- Grip section of a robot's MIG torch; joins the cable housing to the neck.
- Datum: the housing's front face, z = 0, z toward the nozzle; angles about the axis from the cable's plane.
- Housing: 36 mm throat, 5 mm floor with six 4.5 mm holes on a 45 mm circle, the first at 30°, for M4 × 12 screws from behind. A 15 mm relief for the cable, centred 19 mm off the axis at 0°, runs through the floor.
- A 12 mm cable comes in at 0°, bends on a 100 mm radius and meets the axis at z = 52.
- An insulating tube, 16 mm outside, lies on the axis from z = 50; its flange stops at z = 115.
- A sleeve of 20 mm bore slides on from the front as far as z = 94. Its M6 set screw, at z = 106 and 225°, must clock it.
- A knock of up to 250 N sideways at z = 278.
- 60 a year.

Nearly every surface is round, so the body is turned from 6061-T6, which keeps the load on the wrist low.

At the back a 2 mm pilot centres it in the throat, and six M4 threads, 9 mm deep, take the housing's screws. The cable needs room while it bends. At z = 0 its outer side lies 21.7 mm off the axis, beyond the 31 mm chamber, so a 15 mm relief is milled 14 mm deep at 0°. The chamber then narrows to 16.1 mm at z = 52 for the insulating tube.

The grip is 56 mm across with three grooves. In front a nose of 19.96 mm carries the sleeve over 21 mm, and a countersunk hole in it takes the set screw's tip, which fixes both angle and depth. That hole is the weakest place: 250 N × 172 mm = 43 N·m gives about 130 MPa there, half the alloy's yield.

The part in FreeCAD (millimetres):

```python
"""Torch body. The housing's front face lies at z = 122 here, and the cable's plane at 45 degrees."""

import math

import FreeCAD as App
import Part
from FreeCAD import Vector

PITCH = {2.5: 0.45, 3: 0.5, 4: 0.7, 5: 0.8, 6: 1.0, 8: 1.25, 10: 1.5}  # ISO 261 coarse
TAP_DRILL = {2.5: 2.05, 3: 2.5, 4: 3.3, 5: 4.2, 6: 5.0, 8: 6.8, 10: 8.5}
DRILL_POINT = 140
FIT = 0.02  # play a side under the sleeve; the pilot has twice as much
LEAD_IN = 0.5
PILOT_H = 2
TORCH_Z = 122
TORCH_R = 28
TORCH_END = 203
SLEEVE_Z = 216
SLEEVE_BORE_R = 10
SET_SCREW_ANGLE, SET_SCREW_Z = -90, SLEEVE_Z + 12
THROAT_R = 18
BODY_SCREW_R = 22.5
CHAMBER_R = 15.5
CHAMBER_END = 166
NOSE_BORE_R = 8.05
NOSE_END = 237
HOSE_PORT_ANGLE = 45
CABLE_BEND_END = 174
CABLE_WAY_R = 19
CABLE_WAY_D = 15
CABLE_WAY_END = 136
TORCH_GROOVES = ((160, 164), (172, 176), (184, 188))
UP, DOWN = Vector(0, 0, 1), Vector(0, 0, -1)


def polar(r, angle, z=0):
    return Vector(r * math.cos(math.radians(angle)), r * math.sin(math.radians(angle)), z)


def ring_of(r, count, z, start=0):
    return [polar(r, start + k * 360 / count, z) for k in range(count)]


def turned(section):
    """Revolves a section of (r, z) corners about z."""
    points = [Vector(r, 0, z) for r, z in section]
    face = Part.Face(Part.makePolygon(points + points[:1]))
    return face.revolve(Vector(0, 0, 0), UP, 360)


def drilled(at, along, d, depth, mouth):
    """The cutter for a drilled hole; mouth holds the (r, depth) corners above the drill's own wall."""
    r = d / 2
    tip = depth + r / math.tan(math.radians(DRILL_POINT / 2))
    cutter = turned([(0, 0), *mouth, (r, depth), (0, tip)])
    return cutter.transformed(App.Placement(at, App.Rotation(UP, along)).toMatrix())


def tapped(at, along, size, depth):
    d = TAP_DRILL[size]
    return drilled(at, along, d, depth + 3 * PITCH[size], [(size / 2, 0), (size / 2, depth), (d / 2, depth)])


def countersunk(at, along, d, depth, countersink):
    return drilled(at, along, d, depth, [(countersink / 2, 0), (d / 2, countersink / 2 - d / 2)])


def chamfered(*corners):
    """A section of (r, z) corners; a third number is that corner's chamfer."""
    section = []
    for k, c in enumerate(corners):
        if len(c) == 2:
            section.append(c)
            continue
        for other in (corners[k - 1], corners[(k + 1) % len(corners)]):
            share = c[2] / math.dist(c[:2], other[:2])
            section.append((c[0] + (other[0] - c[0]) * share, c[1] + (other[1] - c[1]) * share))
    return section


def ring_section(inner, outer, low, high):
    return [(inner, low), (outer, low), (outer, high), (inner, high)]


def body_screw_places(z):
    return ring_of(BODY_SCREW_R, 6, z, HOSE_PORT_ANGLE + 30)


def cable_way(z):
    """Where housing and body are relieved for the cable's bend."""
    return polar(CABLE_WAY_R, HOSE_PORT_ANGLE, z)


def torch_body_section():
    spigot, pilot, start = SLEEVE_BORE_R - FIT, THROAT_R - 2 * FIT, TORCH_Z - PILOT_H
    return chamfered((CHAMBER_R, start, LEAD_IN), (pilot, start, LEAD_IN), (pilot, TORCH_Z), (TORCH_R, TORCH_Z, 1), (TORCH_R, TORCH_END - 8), (TORCH_R - 6, TORCH_END), (12, TORCH_END),
                     (12, SLEEVE_Z), (spigot, SLEEVE_Z), (spigot, NOSE_END, LEAD_IN), (NOSE_BORE_R, NOSE_END), (NOSE_BORE_R, CABLE_BEND_END), (CHAMBER_R, CHAMBER_END))


def torch_body_grooves():
    """Root radius and span of the grip's rings."""
    return [(TORCH_R - 2.5, *span) for span in TORCH_GROOVES]


def torch_body_holes():
    """The housing's screws, and the countersunk hole in which the set screw clocks and holds the sleeve"""
    dimple = countersunk(polar(SLEEVE_BORE_R, SET_SCREW_ANGLE, SET_SCREW_Z), polar(-1, SET_SCREW_ANGLE), 3, 4.5, countersink=6.8)
    return [tapped(p, UP, 4, 9) for p in body_screw_places(TORCH_Z)] + [dimple]


body = turned(torch_body_section())
for root, low, high in torch_body_grooves():
    body = body.cut(turned(ring_section(root, TORCH_R + 1, low, high)))
body = body.cut(Part.makeCylinder(CABLE_WAY_D / 2, CABLE_WAY_END, cable_way(CABLE_WAY_END), DOWN))
body = body.cut(torch_body_holes())

result = body
Part.show(result)
```
